A cabinet door has a field of vent holes, 440 × 144 mm. Behind it we need a carrier for one 120 × 120 × 25 fan, so that the fan moves outside air only and doesn't stir the air in the cabinet.

The datum is the outer face of the frame's bottom rail, at its top edge and on the door's centre line. Two M4 threads lie in that face, 215 to each side and 9 down. The rail's edges are rounded to a radius of 4, so the face is flat up to 4 below the top edge. The vents' and the fan's centre is 84 up. The fan's four holes are on a 105 square, and it sits on the inner side. The door's inner face is 23.5 out from the rail's face and carries a foam strip, 8 wide and 3 thick, which we can lay to suit. The foam takes 20 kPa to press it in by a quarter. Frame uprights stand 268 to each side. Fan and guard weigh 0.2 kg. 200 a year.

The vents are much wider than the fan, so the part is a shallow pan that collects air from all of them. It is 470 × 186, from 17 below the rail's top edge to 169 above, and so encloses the whole field.

Four flanges turn toward the door and stand 21.5 out. That leaves 2 mm for the 3 mm foam, which seals when the door shuts. Only the 1.5 mm edge presses into the strip, by a third of its thickness, which takes about 27 kPa: 1.5 × 1,312 mm at 27 kPa is about 53 N. This acts 80 above the end of the rail's flat face, and the screws sit only 5 below that end, so they are pulled with 53 × 80 / 5 = 850 N, or 425 N each, which the two M4 rail screws can hold. The flanges also stiffen the sheet above the rail.

The back has a 114 opening for the fan, four 4.5 holes on the 105 square and two more for the rail. It is 1.5 mm 5052 aluminium, laser-cut and bent. 5052 takes the tight bends without cracking. The corners aren't welded. Left open, each has a slot about 2 mm wide and 20 high, through which the fan also moves some cabinet air. So all four slots are filled with neutral-cure sealant once the pan is bent and painted. It is wiped flush with the flanges' edges, so that the foam seals across the corners too. The model leaves the sealant out.

The model, in build123d:

```python
"""Fan plate.

VENT_Z, FAN_PLATE_Z and the rail screws' 398 are heights above the floor; the rail's top edge is at 407.
The part's origin lies on the rail's outer face, in the middle of the pan's lower edge, 17 below the rail's top edge; -z points to the door.
"""

from functools import cache
from build123d import *

SKIN = 1.5
BEND_R = 1.5
VENT_Z = 491
FAN = (120, 25)
FAN_PITCH = 105
FAN_PLATE, FAN_PLATE_Z, FAN_PLATE_SCREW = (470, 186, 21.5), 390, (215, 398)  # a pan behind all the vents of a door: its fan moves outside air only
CLEAR = {3: 3.4, 4: 4.5, 5: 5.5, 6: 6.6, 8: 9, 10: 11}
UP = (0, 0, 1)
EAST = (1, 0, 0)
WEST = (-1, 0, 0)
NORTH = (0, 1, 0)
SOUTH = (0, -1, 0)


def grid(dx, dy, z=0, x=0, y=0):
    return [(x + sx * dx / 2, y + sy * dy / 2, z) for sx in (1, -1) for sy in (1, -1)]


FAN_PLATE_SCREWS = [(s * FAN_PLATE_SCREW[0], FAN_PLATE_SCREW[1]) for s in (1, -1)]


def pan(width, height, flange, openings):
    """A sheet with its face on z = 0 and y up from the lower edge; four flanges turn toward -z."""
    r = BEND_R + SKIN
    with BuildPart() as sheet:
        with BuildSketch():
            with Locations((0, height / 2)):
                Rectangle(width - 2 * r, height - 2 * r)
            add(openings, mode=Mode.SUBTRACT)
        extrude(amount=-SKIN)
        for out, half, length in ((EAST, width / 2, height), (WEST, width / 2, height), (NORTH, height / 2, width), (SOUTH, height / 2, width)):
            with BuildSketch(Plane(Vector(0, height / 2, -r) + Vector(out) * (half - r), x_dir=out, z_dir=Vector(out).cross(Vector(UP)))):
                Circle(r)
                Circle(BEND_R, mode=Mode.SUBTRACT)
                Rectangle(r, r, align=(Align.MIN, Align.MIN), mode=Mode.INTERSECT)
                with Locations((BEND_R, 0)):
                    Rectangle(SKIN, flange - r, align=(Align.MIN, Align.MAX))
            extrude(amount=length / 2 - r, both=True)
    return sheet.part


@cache
def make_fan_plate():  # the sealant that fills its four corner slots is left out
    with BuildSketch() as openings:
        with Locations((0, VENT_Z - FAN_PLATE_Z)):
            Circle(FAN[0] / 2 - 3)
        with Locations(*grid(FAN_PITCH, FAN_PITCH, y=VENT_Z - FAN_PLATE_Z), *[(x, z - FAN_PLATE_Z) for x, z in FAN_PLATE_SCREWS]):
            Circle(CLEAR[4] / 2)
    return pan(*FAN_PLATE, openings.sketch)


result = make_fan_plate()
```
